Background: a plastic parachute canister hangs beside a drone's body from a single upright plate. One part has to tie the two together.

Interfaces, from the canister's axis and underside:
- canister 100 mm in diameter, free for gripping from 10 mm up to a shoulder at 102.2 mm, which stands out 0.61 mm;
- inside it, the piston that throws the parachute out runs up past this part, with 0.4 mm of play all round;
- bracket plate 9.53 mm thick, in line with the axis, with two 4.5 mm holes 59 mm from it at heights 75 and 93 mm;
- a 2.5 mm stud at height 96 mm, 134 degrees clockwise from the plate as seen from the top, stops the canister turning.

When the parachute fires, the canister is driven downward along its axis with 700 N, and its shoulder lands on this part. It must grip without crushing a 1.8 mm plastic wall, come off with hand tools and resist salt. Quantity: 40 a year.

An open strap that goes round the canister and ends in two ears, one on each side of the plate, grips and hangs it in one piece. I laser-cut it from 0.61 mm stainless 304, roll the loop and fold the ears.

It is 36 mm wide, which leaves 9 mm beyond each bolt, and ends just under the shoulder. The recoil spreads over the upper edge: 700 / (0.61 × 300) = 3.8 MPa on the plastic. The loop is rolled to 99.92 mm, slightly under the canister. The ears stand 0.5 mm off the plate on each side, and the two bolts draw them in, so the pull runs round the whole wall and doesn't pinch it in one place. A 2.7 mm hole takes the stud.

Ears further off would draw in too far. From 1 mm on each side, closing 2 mm would take 2 / (2π) = 0.32 mm off the radius, or 0.36 mm with the closer roll, and leave the piston 0.04 mm of its 0.4 mm. Plastic parts vary by more than that, so the piston could jam and hold the parachute back. From 0.5 mm, closing 1 mm takes 1 / (2π) = 0.16 mm, or 0.2 mm with the closer roll, which leaves the piston 0.2 mm. The stud would take 0.09 mm of that, as it is 2.5 mm long and band and wall are only 0.61 + 1.8 = 2.41 mm thick, so it must be ground to 2.2 mm before it goes in. With the bolts tight, the piston must then slide past the band by hand before the parachute is packed.

The bolts are the weak spot. The recoil acts 59 mm from them and they are 18 mm apart, so without friction each would see about 2.3 kN on thin ears. The clamped faces must carry much of that, which a test firing has to show.

CAD program (build123d, mm):

```python
"""Chute band."""

from build123d import *

CLEAR = {2.5: 2.7, 3: 3.4, 4: 4.5}
CAN_R = 50
BAND_Z, BAND_T, BAND_R, BAND_SLACK, BAND_SCREWS = (66, 102), 0.61, 1, 0.5, (75, 93)  # more slack at the ears would close the canister on its piston
BAND_BORE_R = CAN_R - 0.04  # rolled a little closer than the canister
BAND_EAR, BAND_BOLT, BAND_PIN = 66, 59, (-44, 96)  # reach of the ears and their bolts; bearing and height of the locating stud
STUD_D = 2.5
BRACKET_T = 9.53
BAND_PIN_AT = Rot(0, 0, BAND_PIN[0]) * Pos(BAND_BORE_R + BAND_T, 0, BAND_PIN[1]) * Rot(0, 90, 0)

ear = BRACKET_T / 2 + BAND_SLACK
with BuildPart() as band:
    with BuildSketch(Plane.XY.offset(BAND_Z[0])):
        for grow, radius, mode in ((BAND_T, BAND_R, Mode.ADD), (0, BAND_R + BAND_T, Mode.SUBTRACT)):
            with BuildSketch(mode=mode) as loop:
                Circle(BAND_BORE_R + grow)
                Rectangle(2 * (ear + grow), BAND_EAR + BAND_T - grow, align=(Align.CENTER, Align.MIN))
                fillet([v for v in loop.vertices() if 1 < v.Y < CAN_R + BAND_T], radius)
    extrude(amount=BAND_Z[1] - BAND_Z[0])
    with Locations(*[(0, BAND_BOLT, z) for z in BAND_SCREWS]):
        Cylinder(CLEAR[4] / 2, 2 * BRACKET_T, rotation=(0, 90, 0), mode=Mode.SUBTRACT)
    with Locations(BAND_PIN_AT):
        Cylinder(CLEAR[STUD_D] / 2, 4 * BAND_T, mode=Mode.SUBTRACT)

result = band.part
```
